Moulded planets in a small oil-filled gearbox turn on pins like this, each fixed at one end in a moulded carrier. The pin must also keep its planet from coming off. Heights count from the face of the carrier's boss.

- Carrier: glass-filled nylon, with a blind hole 6 mm across and 8 mm deep.
- Planet: acetal, with a hub 10 mm long and a bore of 6.2 mm at its narrowest. It needs 0.2 mm of end play on each side.
- Room: 13 mm above the boss.
- Load: up to 121 N across the pin, 6.2 mm above the boss, when the conveyor jams.
- No loose parts, and no way for the pin to creep out.
- Nine go into each gearbox, so 180,000 are needed a year.

At 180,000 a year a pin with a head should be formed, not cut from bar, so it is cold headed. Case-hardening steel forms well while soft and then gets a hard, ground running face that won't wear under the planet.

The running length is 6 mm across and 10.4 mm long, which is the hub plus its end play. The head is 9 mm across and 1.5 mm thick, and keeps the planet on without a washer or clip. It ends at 11.9, inside the room.

The tail is 8 mm long and knurled to 6.05 mm, with a smaller lead at its end so that it starts straight. It is pressed in until it bottoms, and the hole's depth then sets the end play with no gauge.

Bending at the boss is 121 N x 6.2 mm / 21.2 mm³ = 35 MPa. The steel hardly notices this, so the diameter follows from the grip in the plastic and the planet's bore.

The model, in CadQuery:

```python
"""Planet pin."""

import cadquery as cq

PLANET_HUB = 10
PIN_D = 6
PIN_TAIL = 8
PIN_HEAD = 1.5
PIN_PRESS = 0.05
RUN = 0.2


def revolved(*corners):
    """A solid about z, from its section's corners: (r, z)."""
    return cq.Workplane("XZ").polyline(corners).close().revolve(360, (0, 0), (0, 1))


def pin_outline(d, hub, tail_d, tail):
    """Corners of a planet pin, with z = 0 on its carrier's boss: the knurled tail, the length that the planet runs on, and the head that keeps it."""
    knurl, run, head = (tail_d + PIN_PRESS) / 2, hub + 2 * RUN, d / 2 + PIN_HEAD
    return [(0, -tail), (knurl - 0.4, -tail), (knurl, 1 - tail), (knurl, 0), (d / 2, 0), (d / 2, run), (head, run),
            (head, run + PIN_HEAD - 0.4), (head - 0.4, run + PIN_HEAD), (0, run + PIN_HEAD)]


PLANET_PIN = pin_outline(PIN_D, PLANET_HUB, PIN_D, PIN_TAIL)

result = revolved(*PLANET_PIN)
```
